Two of these in each walking robot tie its left and right lower frame rods together, one in front of the motor box and one behind.

From the robot's mid-plane, the frame rods' inner faces are at 25.1 mm left and right. A press-in pin sticks out of each toward us on our axis: 6.9 mm with three ribs over 7.08, reaching 4.7 mm into our end, with a 7.6 mm collar that needs 1 mm of depth. The box's face runs 5.1 mm from our axis.

When the feet of one side carry the whole robot, 2.7 N, the lower frame rods are pulled apart and each cross rod takes about 3 N in tension. Children will reuse the piece in their own models, so it should also offer the building system's 7 mm through holes on a 10 mm pitch. Indoor toy, 100,000 pieces a year.

Three newtons is nothing for a plastic bar, so the pins and the building system decide the shape. It is an ABS moulding, 49.8 mm long, which leaves 0.2 mm to the frame rod at each end. It is 10 mm wide and clears the box by 0.1.

Each end has a 7 mm hole with a 7.85 mm mouth, 1 mm deep, so the pin's collar sinks in and the ribs grip the bore behind it. The hole is 8 mm deep. That leaves room for only three cross holes, on the 10 mm pitch about the middle, with 3.4 mm of plastic between the outer ones and the end holes.

A solid bar this thick would sink as it cools. Pockets from both faces leave a 9.4 mm barrel round each end hole and a 1.2 mm web between the cross holes. The mould's halves form the cross holes; a slide at each end forms the end hole.

CAD program (CadQuery, mm):

```python
"""Cross rod."""

import math
import cadquery as cq

PITCH = 10
GAP = 0.2  # between neighbouring layers
ROD = PITCH - GAP
DRAFT, CORE_DRAFT = 0.6, 1.5
WALL = 1.0
BORE = 7
MOUTH, MOUTH_DEPTH = 7.85, 1  # leaves the least wall that ABS fills
SOCKET_DEPTH, END_HOLE = 4.9, 8
LAND = 2.9  # the plain part of a hole, back from the depth that a peg reaches
TAPER = math.tan(math.radians(CORE_DRAFT))  # of the rest of a hole
WEB = 1.2
POCKET_FROM = 1.9  # the pockets between two holes begin this far off the rod's middle
BARREL = 9.4
PLAY = 0.1


def socket(depth=SOCKET_DEPTH):
    """The system's hole under z = 0, with its wider mouth: a plain land for a peg, and a drafted entry."""
    r, land = BORE / 2, SOCKET_DEPTH - LAND
    profile = [
        (0, -depth),
        (r - max(depth - SOCKET_DEPTH, 0) * TAPER, -depth),
        (r, -min(depth, SOCKET_DEPTH)),
        (r, -land),
        (r + PLAY, -MOUTH_DEPTH),
        (MOUTH / 2 - MOUTH_DEPTH * TAPER, -MOUTH_DEPTH),
        (MOUTH / 2, 0),
        (MOUTH / 2, PLAY),
        (0, PLAY),
    ]
    return cq.Workplane("XZ").polyline(list(dict.fromkeys(profile))).close().revolve(360, (0, 0), (0, 1))


def between_holes(top, floor):
    """The two pockets between neighbouring holes of a rod."""
    inset = (top - floor) * TAPER
    pocket = (
        cq.Workplane("YZ")
        .polyline([
            (POCKET_FROM, top),
            (MOUTH / 2, top),
            (MOUTH / 2 - inset, floor),
            (POCKET_FROM + inset, floor),
        ])
        .close()
        .extrude(PITCH / 2, both=True)
    )
    for x in (-PITCH / 2, PITCH / 2):
        wall = cq.Solid.makeCone(PITCH / 2 + inset, PITCH / 2, top - floor, cq.Vector(x, 0, floor))
        pocket = pocket.cut(cq.Workplane(obj=wall))
    return pocket, pocket.mirror("XZ")


def barrel_pocket(x, length, width, top):
    """The pocket on the upper face of a cube that has a hole along x: it leaves the hole's barrel and a web."""
    barrel = (
        cq.Workplane("YZ", origin=(x - length / 2 - 1, 0, 0))
        .circle(BARREL / 2)
        .extrude(length + 2)
    )
    return (
        cq.Workplane(cq.Plane((x, 0, top), (1, 0, 0), (0, 0, -1)))
        .rect(length, width)
        .extrude(top - 2.6, taper=DRAFT)
        .cut(barrel)
    )


# A rod along x with its holes along z, parted in the middle of its thickness
part = cq.Workplane("XY").rect(5 * PITCH - GAP, PITCH).extrude(ROD / 2, taper=DRAFT)
for x in (-PITCH, 0, PITCH):
    part = part.cut(socket(ROD / 2).translate((x, 0, ROD / 2)))
for x in (-PITCH / 2, PITCH / 2):
    for pocket in between_holes(ROD / 2, WEB / 2):
        part = part.cut(pocket.translate((x, 0, 0)))
part = part.mirror("XY", union=True)

end = (5 * PITCH - GAP) / 2
for way in (1, -1):
    end_hole = socket(END_HOLE).rotate((0, 0, 0), (0, 1, 0), way * 90).translate((way * end, 0, 0))
    pocket = barrel_pocket(way * (end - (ROD + WALL) / 2), ROD - 3 * WALL, MOUTH, ROD / 2)
    part = part.cut(end_hole).cut(pocket).cut(pocket.mirror("XY"))

result = part
```
